We need a sloping leg for a welded transport stand that carries a 1.13 t fan rotor on two trestles, two legs to each. Take heights from the top of the base rail and distances from the vertical plane through the rotor's axis.

The foot stands on the rail's flat top, which runs from 375 to 425 mm out. At the top the leg takes the end of a 40 mm thick cross plate. That end leans 30 degrees from vertical: it is 174 mm out at 400 mm height and 208.5 mm out at 340 mm. A flat brace, 40 x 8 mm, meets the leg's outer face and ends 344 mm up.

Each leg carries up to 5.1 kN downward. A road shunt adds 2.5 kN along the rotor's axis, acting 535 mm up. The stand is painted and may be stored outdoors. Quantity: 160 a year.

The leg has to hold the plate's end, stand flat on the rail and resist bending along the rotor's axis. A channel does all three. I choose S235, 50 x 37 x 4.5 mm, with its open side inward: the 41 mm between the flanges takes the 40 mm plate, and the flat back gives the brace a face to weld to.

The shunt bends the leg where the brace ends, 191 mm below the load. Along the leaning leg that is 191 / cos 30° = 221 mm: 2.5 kN × 221 mm = 0.55 kNm. Across its 50 mm width the section modulus is about 7,950 mm³, so the bending stress is about 69 MPa.

The leg leans 30 degrees to follow the plate's end. Both ends are sawn level, parallel to each other, so one saw setting serves. Rising 400 mm takes 462 mm of channel. The flange tips overhang the rail's inner edge by about 8 mm; the back and most of each flange stand on it. The leg is welded in and painted with the stand.

CAD program (FreeCAD, mm):

```python
"""Leg, drawn upright, with the outer face of its back at Y = 0 and its foot's outer edge at Z = 0.

In the stand that edge is 410 mm out on the rail's top, +Y points inward, and the leg leans 30 degrees that way.
"""

import FreeCAD as App
import Part
from FreeCAD import Vector
from math import cos, radians, tan

LEG_W, LEG_D, LEG_T = 50, 37, 4.5  # channel
LEG_RISE, LEG_LEAN = 400, 30
LEG_L = LEG_RISE / cos(radians(LEG_LEAN))
END_RISE = LEG_D * tan(radians(LEG_LEAN))

# side profile with both ends cut at the lean angle
profile = Part.makePolygon([
    Vector(-LEG_W / 2, 0, 0),
    Vector(-LEG_W / 2, LEG_D, END_RISE),
    Vector(-LEG_W / 2, LEG_D, LEG_L + END_RISE),
    Vector(-LEG_W / 2, 0, LEG_L),
    Vector(-LEG_W / 2, 0, 0),
])
leg = Part.Face(profile).extrude(Vector(LEG_W, 0, 0))

# inside of the channel, open toward +Y
inside = Part.makeBox(
    LEG_W - 2 * LEG_T, LEG_D, 2 * LEG_L, Vector(-LEG_W / 2 + LEG_T, LEG_T, 0)
)

result = leg.cut(inside)
Part.show(result)
```
